Design the wheel body that sits, unsprung, under the nose of a 400 kg tracked robot. The nose lands on it when the robot drives down a step.

Along the axle, from the inboard face of the inner bearing:
- Two sealed 6006-2RS C3 bearings (30 x 55 x 13) lie at 0 to 13 and 99 to 112 mm. A tube between their inner rings is 86 mm long. The outer rings turn with the wheel.
- The track's centre is at 56 mm. Its lugs are 30 mm wide and stand 18 mm up from the band on which the wheel rolls.
- Two rubber tyres, 108 mm inside and 120 outside, are bonded on at 3 to 38 and 74 to 109 mm.
- Landing load: up to 17 kN, estimated, centred on the track.
- Water, mud and heat from fires.
- Quantity: 200 a year.

A landing puts 8.5 kN on each bearing, or 8,500 / (55 × 13) = 12 MPa on its seat. Aluminium 6061-T6 bears that easily and keeps the wheel light. At 200 a year, turning from bar in two chuckings needs no casting tools.

Two 108 mm rims carry the tyres and leave a 36 mm groove, 3 mm wider than the lugs on each side. The waist between them is 62 mm across, so a lug's tip clears it by 11 mm.

The hub is 64 mm, with 4.5 mm of wall round the bearings. Their seats are 54.97 mm, a press of 0.03 mm on the 55 mm rings. Aluminium outgrows steel there by 55 × 11.6 × 10⁻⁶ = 0.00064 mm a degree, so the press is gone 47 °C above room temperature, at about 67 °C. Near a fire the hub can get hotter, and the rings would then creep in their seats, so they must also be set in a heat-resistant retaining compound. The bore narrows to 49 mm between them, which gives each outer ring a 3 mm shoulder. These shoulders stand 86 mm apart, like the inner rings.

A dish 12 mm deep in the outer face and six 13 mm holes through the rims take out about 0.26 kg.

The part in CadQuery (millimetres):

```python
"""Ramp wheel. z runs outboard along the axle; the inboard face of the inner bearing lies at z = 44."""

import cadquery as cq

BEARINGS = {"6006": (30, 55, 13)}  # ISO 15
P7 = 0.03
TRACK_MID = 100
WHEEL_R = 60
TYRE_T = 6
HUB_IN = 44
HUB_OUT = 156
GROOVE_HALF = 18
FLANGE_W = 35
HUB_D = 62
RAMP_HUB_D = 64  # round the 6006 bearings
WHEEL_HOLES = (40, 13)
WEB_DEPTH = 12


def stepped(start, *steps, bore=False, edge=0.5):
    """The (r, z) line of a turned outside or bore from steps (diameter, end[, chamfer]); every proud corner is chamfered."""
    line, way = [], 1 if bore else -1
    for k, (d, end, *own) in enumerate(steps):
        c, r = own[0] if own else edge, d / 2
        proud = [not 0 <= j < len(steps) or (steps[j][0] - d) * way > 0 for j in (k - 1, k + 1)]
        cut = [min(c, abs(steps[j][0] - d) / 2) if 0 <= j < len(steps) else c for j in (k - 1, k + 1)]
        line += [(r + way * cut[0], start), (r, start + cut[0])] if proud[0] and c else [(r, start)]
        line += [(r, end - cut[1]), (r + way * cut[1], end)] if proud[1] and c else [(r, end)]
        start = end
    return [p for k, p in enumerate(line) if k == 0 or p != line[k - 1]]


def hub_bore(size):
    _, seat, wide = BEARINGS[size]
    return stepped(HUB_IN, (seat - P7, HUB_IN + wide), (seat - 6, HUB_OUT - wide), (seat - P7, HUB_OUT), bore=True)


WHEEL_FACE_W = TRACK_MID + GROOVE_HALF + FLANGE_W


def twin_line(radius, hub, waist):
    near, far = TRACK_MID - GROOVE_HALF, TRACK_MID + GROOVE_HALF
    return stepped(
        HUB_IN,
        (hub, near - FLANGE_W),
        (2 * radius, near, 1),
        (waist, far),
        (2 * radius, far + FLANGE_W, 1),
        (hub, HUB_OUT),
    )


RAMP_WEB = (RAMP_HUB_D / 2, 49)
outside = twin_line(WHEEL_R - TYRE_T, RAMP_HUB_D, HUB_D)
inside = hub_bore("6006")

wheel = (
    cq.Workplane("XZ")
    .polyline(outside + inside[::-1])
    .close()
    .revolve(360, (0, 0), (0, 1))
    .copyWorkplane(cq.Workplane("XY", origin=(0, 0, WHEEL_FACE_W)))
    .circle(RAMP_WEB[1])
    .circle(RAMP_WEB[0])
    .cutBlind(-WEB_DEPTH)
    .copyWorkplane(cq.Workplane("XY", origin=(0, 0, HUB_OUT)))
    .polarArray(WHEEL_HOLES[0], 0, 360, 6)
    .circle(WHEEL_HOLES[1] / 2)
    .cutBlind(-(HUB_OUT - HUB_IN))
)

result = wheel
```
